- Closes the open, ribbed back of a mower's drive wheel, so that it doesn't fill with cut grass and mud.
- Datum: the wheel's inner face, z = 0, outward into the wheel.
- Wheel cavity: 248.6 mm across at its mouth.
- 18 ribs and three screw bosses end at z = 2. The bosses stand on radius 80 mm at 10, 130 and 250 degrees and take 3.5 mm thread-forming screws.
- In the middle, a hexagonal hub socket, 42.7 mm over its corners, comes up to z = 0.
- It turns with the wheel at under 40 rpm. Stones and twigs hit it, and it gets hosed.
- It must come off for cleaning.
- 60,000 a year, as cheap as possible.

The cover only keeps dirt out, so it is a flat ring moulded in PP: cheap, tough when a stone hits it, and untroubled by water.

It is 2.5 mm thick and lies on the ribs and bosses at z = 2, which support it all round. That leaves it only 0.5 mm proud of the wheel's inner face.

The outside is about 246.7 mm, which gives roughly 0.9 mm of gap in the cavity: easy to fit, yet narrow for grass. The hole in the middle is a hexagon, 39 mm over its flats and with a corner at 0 degrees like the hub socket's. Its corners are rounded to 1 mm, which leaves 1 mm all round the socket. A round 48 mm hole would clear the socket's corners by 2.6 mm, but its flats, which are 37 mm apart, by 5.5 mm: wide enough for cut grass and mud to get in.

Three 3.9 mm holes take the screws. The ring goes round the axle, so the wheel must come off first, by its M8 nut; then the cover comes off with one screwdriver. I leave out ribs and a rim, because the wheel's own ribs already carry the plate.

CAD program (FreeCAD, mm):

```python
"""Inner cover."""

import math

import FreeCAD as App
import Part
from FreeCAD import Vector

PANEL_SCREW = dict(d=3.5, length=13, pilot=2.8, clear=3.9, boss=7)
COVER_BOSSES = (80, 3, 10)
HOLE_AF = 39  # over the flats; the wheel's hub socket in it has 37


def polar(radius, angle):
    return radius * math.cos(math.radians(angle)), radius * math.sin(math.radians(angle))


def ring_of(radius, count, start=0):
    return [polar(radius, start + k * 360 / count) for k in range(count)]


cover = Part.makeCone(123.3, 123.4, 2.5, Vector(0, 0, -0.5))

corners = [Vector(x, y, -1) for x, y in ring_of(HOLE_AF / 3 ** 0.5, 6)]
hole = Part.Face(Part.makePolygon(corners + corners[:1])).extrude(Vector(0, 0, 4))
upright = [e for e in hole.Edges if abs(e.Vertexes[0].Z - e.Vertexes[-1].Z) > 1]
hole = hole.makeFillet(1, upright)
cover = cover.cut(hole)  # follows the hub socket, to keep grass out

for x, y in ring_of(*COVER_BOSSES):
    cover = cover.cut(Part.makeCylinder(PANEL_SCREW["clear"] / 2, 4, Vector(x, y, -1)))

result = cover
Part.show(result)
```
